A spindle motor loses about 2 kW as heat. This part carries its stator in the steel housing and takes the heat into water-glycol. Distances run rearward from the shoulder in the housing that stops the part.
- Housing: bore 120 mm up to 8 mm, widening to 124 mm at 13 mm, then 124 mm. Water comes and goes through two pockets in its wall, 5 mm wide, at 16 and 146 mm.
- Stator core: steel, 110.06 mm across, from 28 to 138 mm, pushed in from the rear. It passes on a torque of 12.4 Nm.
- End turns: 100 mm across, 26 mm long at each end of the core. They must stay dry.
- Rear support: begins at 162.3 mm.
- Flow: 5 L/min, supplied at 4 bar.
- Quantity: 300 a year.

I lead the water round the stator in one long groove, so that none of it can take a short cut. The groove is 6 mm wide and 4 mm deep, with ten turns at 13 mm pitch. At 5 L/min the water runs at 83,300 / 24 = 3.5 m/s, with 3 mm of steel between it and the core. The 7 mm ribs between the turns touch the housing.

A ring groove 8 mm wide at each end meets the housing's pocket at any angle, so the sleeve can be shrunk in without being aligned.

Both fits are shrunk: 124.04 mm in the housing, and a 110 mm bore on the core. C45 steel expands like its steel neighbours, so the fits hold when warm. A step to 107 mm stops the core, and behind the seat 110.5 mm lets it slide in freely.

Beyond the water lies an O-ring groove at each end. The front one is on the smaller diameter, 119.84 mm. The sleeve is turned, ground and nickel-plated against rust.

CAD program (build123d, mm):

```python
"""Cooling sleeve."""

from dataclasses import dataclass
from math import dist
from build123d import *

EDGE = 0.4  # chamfer on turned edges
SHRINK = 0.04
LOOSE = 0.16
BODY_BORE = 124
FLANGE_Z = 27
FLANGE_L = 82
FLANGE_D = 190
HOUSING_Z = FLANGE_Z + FLANGE_L
SLEEVE_L = 162
SLEEVE_ROOT = 116
SLEEVE_SEAL_AT = 5
STEP_AT = 4
STEP_BORE = 120
HELIX_W, HELIX_LEAD, HELIX_TURNS = 6, 13, 10
HELIX_AT = (SLEEVE_L - HELIX_LEAD * HELIX_TURNS) / 2
SLEEVE_Z = HOUSING_Z + STEP_AT
CORE_Z = 141
CORE_L = 110
STATOR_D = 110
SEAL_W = 3.3


def steps(z, *lengths):
    """Corners (diameter, z) of a turned face, from (diameter, to z) or, for a cone, (diameter, diameter, to z)."""
    corners = []
    for *diameters, end in lengths:
        corners += [p for p in [(diameters[0], z), (diameters[-1], end)] if p not in corners[-1:]]
        z = end
    return corners


@dataclass
class Section:
    """A turned piece. Grooves (outside) and recesses (inside) are (root diameter, from z, to z)."""
    outside: list
    inside: list
    grooves: list = ()
    recesses: list = ()
    edge: float = EDGE

    def outline(self):
        """Corners (radius, z), with the square outer corners chamfered."""
        corners, outline = [(d / 2, z) for d, z in self.outside + self.inside[::-1]], []
        for a, b, c in zip(corners[-1:] + corners, corners, corners[1:] + corners[:1]):
            turn = ((b[0] - a[0]) * (c[1] - b[1]) - (b[1] - a[1]) * (c[0] - b[0])) / dist(a, b) / dist(b, c)
            if self.edge and b[0] and turn > 0.95 and min(dist(a, b), dist(b, c)) > 1.5 * self.edge:
                outline += [tuple(v + (w - v) * self.edge / dist(b, p) for v, w in zip(b, p)) for p in (a, c)]
            else:
                outline.append(b)
        return outline


def spun(corners):
    with BuildPart() as part:
        with BuildSketch(Plane.XZ):
            Polygon(*corners, align=None)
        revolve(axis=Axis.Z)
    return part.part


def tube(outside, bore, start, end):
    return spun([(bore / 2, start), (outside / 2, start), (outside / 2, end), (bore / 2, end)])


def turn(section):
    add(spun(section.outline()))
    for root, start, end in section.grooves:
        add(tube(FLANGE_D, root, start, end), mode=Mode.SUBTRACT)
    for root, start, end in section.recesses:
        add(tube(root, 0, start, end), mode=Mode.SUBTRACT)


SLEEVE_SEALS = [(STEP_BORE - 4, SLEEVE_SEAL_AT), (BODY_BORE - 4, SLEEVE_L - SLEEVE_SEAL_AT)]
SLEEVE = Section(steps(0, (STEP_BORE - LOOSE, HELIX_AT), (BODY_BORE + SHRINK, SLEEVE_L)),
                 steps(0, (STATOR_D - 3, CORE_Z - SLEEVE_Z), (STATOR_D, CORE_Z + CORE_L - SLEEVE_Z), (STATOR_D + 0.5, SLEEVE_L)),
                 [(root, z - SEAL_W / 2, z + SEAL_W / 2) for root, z in SLEEVE_SEALS]
                 + [(SLEEVE_ROOT - 0.5, z - HELIX_W / 2 - 1, z + HELIX_W / 2 + 1) for z in (HELIX_AT, SLEEVE_L - HELIX_AT)])

with BuildPart() as winding:  # one turn of the water groove
    with BuildSketch(Plane.XZ):
        with Locations((SLEEVE_ROOT / 2, 0)):
            Rectangle(HELIX_W, HELIX_W, align=(Align.MIN, Align.CENTER))
    sweep(path=Edge.make_helix(HELIX_LEAD, HELIX_LEAD, SLEEVE_ROOT / 2), is_frenet=True)
with BuildPart() as sleeve:
    turn(SLEEVE)
    for k in range(HELIX_TURNS):
        with Locations((0, 0, HELIX_AT + k * HELIX_LEAD)):
            add(winding.part, mode=Mode.SUBTRACT)

result = sleeve.part
```
